Three parallel bars, 81 mm apart, carry a panelboard's phases from the feeder lugs to the breakers. Design one bar.

- Datum: y = 0 at the middle insulator, y up; z = 0 at the front of the earthed cross members.
- 250 A continuously in 40 °C air. A fault peaks at 30 kA.
- Insulator spigots, 19.6 mm thick, pass through at y = 0 and ±315 mm, z = 44 mm.
- Copper straps may bolt on at any of 18 places, 35 mm apart from y = -297.5 to 297.5 mm, z = 80 mm. The 1/4 in carriage bolts have 6.6 mm square necks.
- Feeder lug: 1/2 in bolts at y = 389.55 and 434 mm, z = 80 mm. Its barrel fills y = 457 to 495 mm.
- Keep 25.4 mm from the cross members. Clips pass in front at z = 103 mm.
- Cost counts more than weight.
- 9,000 a year; our presses stop at half a metre.

The fault, not the current, sets this bar's thickness. On the middle bar it presses with 0.866 x 2·10⁻⁷ x 30,000² / 0.081 = 1.9 kN/m. Bar and lug stand out 180 mm beyond the top insulator, which makes wL²/2 = 31 N·m there.

The bar stands on edge, 76 x 6 mm. At the 20 mm insulator hole 56 mm of height is left, so the stress is 31,200 / (56 x 6² / 6) = 93 MPa. A 4 mm bar would see about 210 MPa and stay bent. Copper could be thinner for the current, but at 3 mm it would see about 370 MPa, so it saves no money. I take 6101-T6 aluminium.

The current then has 56 x 6 = 336 mm², or 0.74 A/mm², where aluminium may carry about 1.16.

The bar starts 26 mm from the cross members. Square 7 mm holes keep the carriage bolts from turning. The top end has two 14.3 mm holes, the outer one 16 mm from the edge. At 810 mm it is too long for the presses and is laser-cut, then tinned for good contact with copper.

The model, in FreeCAD:

```python
"""Phase bar. On edge; its strap side is x = 0. The top end is a NEMA two-hole pad.
Here z = 0 is the panelboard's back, 24 mm behind the brief's datum."""

import FreeCAD as App
import Part
from FreeCAD import Vector

ROW = 35  # pole pitch, the unit of the breaker space
OPENING_Y = 9 * ROW
CROSS_TOP = 24
BAR_T = 6
EARTH_GAP, BAR_W, BAR_Y = 26, 76, (-360, 450)  # UL 67 asks for 25.4 from bare bus to earthed metal
BAR_Z = (CROSS_TOP + EARTH_GAP, CROSS_TOP + EARTH_GAP + BAR_W)
BUS_BOLT_Z = BAR_Z[1] - 22
BUS_SQUARE = 7
STACK_Y = (-9 * ROW, 0, 9 * ROW)
STACK_Z = BAR_Z[0] + 18
SPIGOT_D = 19.6
NEMA_HOLE, NEMA_PITCH, NEMA_END = 14.3, 44.45, 16  # NEMA two-hole pad
LUG_BOLT_Y = (BAR_Y[1] - NEMA_END, BAR_Y[1] - NEMA_END - NEMA_PITCH)


def square_hole(y, z, size):
    corner = Vector(-BAR_T, y - size / 2, z - size / 2)
    return Part.makeBox(BAR_T, size, size, corner)


def round_hole(y, z, radius):
    return Part.makeCylinder(radius, BAR_T, Vector(-BAR_T, y, z), Vector(1, 0, 0))


bar = Part.makeBox(BAR_T, BAR_Y[1] - BAR_Y[0], BAR_W, Vector(-BAR_T, BAR_Y[0], BAR_Z[0]))
bar = bar.makeFillet(3, [e for e in bar.Edges if abs(e.Length - BAR_T) < 1e-6])

count = 2 * OPENING_Y // ROW
holes = [square_hole((i - (count - 1) / 2) * ROW, BUS_BOLT_Z, BUS_SQUARE) for i in range(count)]
holes += [round_hole(y, STACK_Z, SPIGOT_D / 2 + 0.2) for y in STACK_Y]
holes += [round_hole(y, BUS_BOLT_Z, NEMA_HOLE / 2) for y in LUG_BOLT_Y]

result = bar.cut(holes)
Part.show(result)
```
